Two halves of a battery module's steel sleeve, 0.91 mm thick, meet edge to edge at mid-height of the front and back walls with a 0.2 mm gap, and a part behind each seam has to line them up, back the weld and hold the two end frames 509.18 mm apart. Measured from the seam, earth studs with 14 mm flanges sit 35 mm above and below it on the back wall, the battery inside leaves 25 mm of depth, and each seam passes up to half of the 2.1 kN that a full stack puts on the lowest module. The sleeve is oven coated after welding and must keep out water jets; at two per module, 60,000 are needed a year.

Edges only 0.91 mm thick are hard to butt weld across a gap, and any step between the walls would stay. A flat strip behind them cures both: each wall is pressed against it and welded onto it.

It is blanked from DC01 steel, which welds to the walls and stands the oven. At 24 mm wide it reaches 11.9 mm behind each wall, and still ends 16 mm short of the earth studs' flanges.

Its length of 509.18 mm is the distance between the end frames, so the strip itself spaces them and no separate gauge is needed there.

The thickness is that of the walls, 0.91 mm, so one coil gauge serves all three. Half the stack's load gives 1050 / (509 x 0.91) = 2.3 MPa of compression. The strip's middle lies 0.91 mm behind that of the walls, which adds 6 x 1050 x 0.91 / (509 x 0.91^2) = 13.6 MPa of bending. Together that is 16 MPa, far below the 140 MPa at which the softest DC01 yields. The blank is symmetrical and cannot be laid in the wrong way round.

CAD program (FreeCAD, mm):

```python
"""Backing strip. Lines the walls of the sleeve's two halves up, backs their weld, and spaces the end frames."""

import FreeCAD as App
import Part
from FreeCAD import Vector

WIDTH = 536
SHEET = 0.91
BACKING_W = 24
COVER_T = 9
FRAME_T = 1.21
END_SEALED = 3.2
FRAME_X = WIDTH / 2 - COVER_T - END_SEALED
INSIDE_L = 2 * (FRAME_X - FRAME_T)
size = (INSIDE_L, BACKING_W)
radius = 1
thickness = SHEET

piece = Part.makeBox(*size, thickness, Vector(-size[0] / 2, -size[1] / 2, 0))
corners = [e for e in piece.Edges if e.BoundBox.ZLength > thickness / 2]
piece = piece.makeFillet(radius, corners)

result = piece
Part.show(result)
```
